Gas at 0.67 MPa turns a wrist by pushing on this part, 180° each way. It works in a round chamber, 38 mm across and 12 mm high, and drives a shaft with a square of 7.94 mm. Measure from the chamber's axis and floor. Square rubber rings in floor and lid, 13 to 16 mm across, seal on its two ends near the shaft. A fixed divider seals against its round middle, which must be 16 mm across. A moulded rubber frame, 4 mm thick with an opening of 5.4 by 6.2 mm, seals the chamber's section between that middle and the outer wall; a 1.5 mm plate with a 3.2 mm hole clamps it. No gas may pass through from one side to the other. The part may fill 100° of the chamber. Twenty a year.

The part is a 16 mm hub with one blade, milled from 6061. It is 11.8 mm high, which leaves 0.1 mm at each end, and the rubber does the sealing.

The blade's back is 4.5 mm thick and reaches to 18.8 mm radius. Gas pushes on it with 0.67 × 11 × 12 = 88 N, which bends the root with 88 × 5.5 / 40 = 12 MPa. A 1.6 mm radius eases the root behind.

From its face stands a core, 5.6 by 6.4 mm and 3.6 mm high. The frame's opening is 0.2 mm smaller, so it is stretched on and located. The core is 0.4 mm lower than the frame is thick, so the plate squeezes the rubber by 10% before it lands. The M3 thread in the core is blind, so no gas gets through by the screw.

The 8 mm square is broached, and the hub's running faces are finished to Ra 0.4 to spare the rubber.

CAD program (CadQuery, mm):

```python
"""Vane rotor. Its lower end is z = 0, which lies 0.1 above the chamber's floor; the chamber's axis is z."""

import math
import cadquery as cq

PITCH = {3: 0.5}  # ISO 261 coarse threads
SQUARE = 8
CHAMBER_D = 38
CHAMBER_H = 12
HUB_D = 16
VANE_GAP, VANE_R, VANE_T, VANE_ROOT_R = 0.1, 18.8, 4.5, 1.6
CORE_T, CORE_R, SEAL_W = 3.6, 0.5, 2.8  # a seal is stretched round a core of the blade, which leaves it that width to every wall
HUB_FLAT = math.sqrt(HUB_D**2 - CORE_T**2) / 2  # the hub is flat across the vane's seal
SEAL_MID, SEAL_SPAN = (CHAMBER_D / 2 + HUB_FLAT) / 2, CHAMBER_D / 2 - HUB_FLAT


def tapped(at, size, deep, depth):
    """A hole tapped that deep along -y, with its thread at the major diameter and a drill point of 118 degrees."""
    wide, r = size / 2, (size - PITCH[size]) / 2
    wall = [(0, 0), (wide, 0), (wide, -deep), (r, -deep), (r, -depth), (0, -depth - 0.6 * r)]
    return cq.Workplane("XY", origin=at).polyline(wall).close().revolve(360, (0, 0), (0, 1))


SQUARE_R = 0.5


def square_hole():
    return cq.Sketch().rect(SQUARE, SQUARE).vertices().fillet(SQUARE_R)


VANE_H = CHAMBER_H - 2 * VANE_GAP
SEAL_SCREW_HOLE = tapped((SEAL_MID, CORE_T / 2, VANE_H / 2), 3, 5.3, 6.1)  # blind, so that no gas passes the seal by the thread


def vane_section(margin):
    """The chamber's section, larger by margin all round."""
    return cq.Sketch().rect(SEAL_SPAN + 2 * margin, CHAMBER_H + 2 * margin).vertices().fillet(CORE_R)


def seal_seat():
    """What is cut from a blade's face to leave the core, and the flat face that backs the seal all round it."""
    face = cq.Workplane("XZ", origin=(SEAL_MID, -CORE_T / 2, VANE_H / 2))
    core = face.placeSketch(vane_section(-SEAL_W)).extrude(-2 * CORE_T)
    return face.rect(SEAL_SPAN, CHAMBER_H).extrude(-2 * CORE_T).cut(core)


def hub_and_blade():
    """Hub and blade, as far as the top of the core."""
    slab = (
        cq.Workplane("XY")
        .box(CHAMBER_D, CORE_T + VANE_T, VANE_H, centered=False)
        .translate((0, -CORE_T / 2 - VANE_T, 0))
    )
    blade = cq.Workplane("XY").circle(VANE_R).extrude(VANE_H).intersect(slab)
    return (
        cq.Workplane("XY")
        .circle(HUB_D / 2)
        .extrude(VANE_H)
        .union(blade)
        .edges("|Z")
        .filter(lambda e: 0 < e.Center().x < HUB_D / 2)
        .fillet(VANE_ROOT_R)
    )


seat = seal_seat()
rotor = (
    hub_and_blade()
    .cut(cq.Workplane("XY").placeSketch(square_hole()).extrude(VANE_H))
    .cut(seat)
    .cut(SEAL_SCREW_HOLE)
)

result = rotor
```
